A toy robot's arm carriage rests on this toothed bar, which a motor pinion moves 8 mm up and 3 mm down from its drawing position; we need 100,000 a year. With the carriage in that position and all places taken from the pinion's axis, the bar fixes under a 2.5 mm deck whose underside is 14 mm up, with 2.5 mm holes 15.5 and 22.5 mm to the side for 2.2 x 6.5 mm thread-forming screws, their heads sunk 0.6 mm into the deck, and a 2.25 mm locating hole at 8.5 mm; a guide boss leaves 3.3 mm on one side of the bar's middle, and a fixed shoe stands 10.15 mm from the axis at the pinion's height. The acetal pinion has 16 teeth of module 0.8, 20° and a shift of 0.3, is 6 mm wide, and loads the teeth with 4.3 N, plus 1.6 N that pushes the bar away.

The pinion is acetal, so I mould the rack in nylon; unlike plastics wear less on each other.

Ten tooth gaps cover the 11 mm of travel with some over at both ends. The bar is 5 mm wide, and 2.3 mm of it stands behind the gaps. A web 5 mm high stiffens its upper end. At the top of the lift the pinion works 17 mm below that web, and there 1.6 N would bend the bar back by about 0.4 mm, with nylon at 1.5 GPa. Its back is therefore 9.9 mm from the axis, so the shoe catches it after 0.25 mm.

A 2 mm flange, 6 mm wide to clear the guide boss, lies under the deck. Lifting presses it against the deck, so the screws carry little. They go into two bosses 6.2 mm deep, joined by the same web. A 2 mm peg right above the bar sets the teeth's place.

The part in CadQuery (millimetres):

```python
"""Rack. Drawn about the pinion's axis, which is z; +y is up."""

import math
import cadquery as cq

WALL = 2.5
RIB = 1.3
DRAFT = 0.6  # degrees, on posts and cored holes
PILOT_D = 1.75
BOSS_D = 4.6
LEAD_IN = 0.3
MODULE = 0.8
TEETH = 16
SHIFT = 0.3
BACKLASH = 0.26
PINION_Z = 30
PITCH_R = MODULE * TEETH / 2
PEG_D = 2
RACK_Y, RACK_W, RACK_BACK, RACK_Z, RACK_FLANGE_T = -17.3, 5, 9.9, 16.2, 2
RACK_SCREWS = [(15.5, RACK_Y), (22.5, RACK_Y)]
RACK_PEG = (8.5, RACK_Y)
DECK_Z = 46.5
DECK_UNDER = DECK_Z - WALL


def lean(height, angle=DRAFT):
    return abs(height) * math.tan(math.radians(angle))


def posts(places, root, tip, d, draft=DRAFT):
    """Round posts or cored holes, d across at the tip and wider by their draft toward the root."""
    cone = cq.Solid.makeCone(
        d / 2 + lean(tip - root, draft),
        d / 2,
        abs(tip - root),
        cq.Vector(0, root, 0),
        cq.Vector(0, math.copysign(1, tip - root), 0),
    )
    return cq.Workplane("XY").pushPoints(places).eachpoint(lambda loc: cone.moved(loc))


def pilots(body, places, mouth, floor):
    """Cored holes for thread-forming screws, with a lead-in."""
    way = math.copysign(1, floor - mouth)
    return body.cut(
        posts(places, mouth, floor, PILOT_D - 2 * lean(floor - mouth))
    ).cut(posts(places, mouth, mouth + way * LEAD_IN, PILOT_D - 0.1, 45))


pitch, line = math.pi * MODULE, PITCH_R + SHIFT * MODULE
tip, root, top = line - MODULE, line + 1.25 * MODULE, DECK_UNDER - PINION_Z
bottom = RACK_Z - PINION_Z
bosses = [(x, 0) for x, _ in RACK_SCREWS]


def gap(x):
    return pitch / 4 + BACKLASH / 4 + (line - x) * math.tan(math.radians(20))


bar = [
    (tip, bottom),
    (RACK_BACK - 1, bottom),
    (RACK_BACK, bottom + 1),
    (RACK_BACK, top),
    (tip, top),
]
for k in reversed(range(-5, 5)):
    y = k * pitch
    bar += [(tip, y + gap(tip)), (root, y + gap(root)), (root, y - gap(root)), (tip, y - gap(tip))]

rack = cq.Workplane("XY").polyline(bar).close().extrude(RACK_W / 2, both=True)

# the flange that is screwed under the deck, with its peg, bosses and web
flange = cq.Workplane("XY", origin=(tip, top - RACK_FLANGE_T, 0)).box(
    RACK_SCREWS[1][0] + 3 - tip, RACK_FLANGE_T, RACK_W + 1, centered=(False, False, True)
)
web = cq.Workplane("XY", origin=(RACK_BACK, top - 5, 0)).box(
    RACK_SCREWS[1][0] - RACK_BACK, 5, RIB, centered=(False, False, True)
)
rack = (
    rack.union(flange)
    .union(posts([(RACK_PEG[0], 0)], top, top + WALL - 0.7, PEG_D))
    .union(posts([(RACK_PEG[0], 0)], top + WALL - 0.7, top + WALL - 0.3, PEG_D - 0.8, draft=45))
    .union(posts(bosses, top, top - 6.2, BOSS_D))
    .union(web)
)
rack = pilots(rack, bosses, top, top - 5.3)

result = rack
```
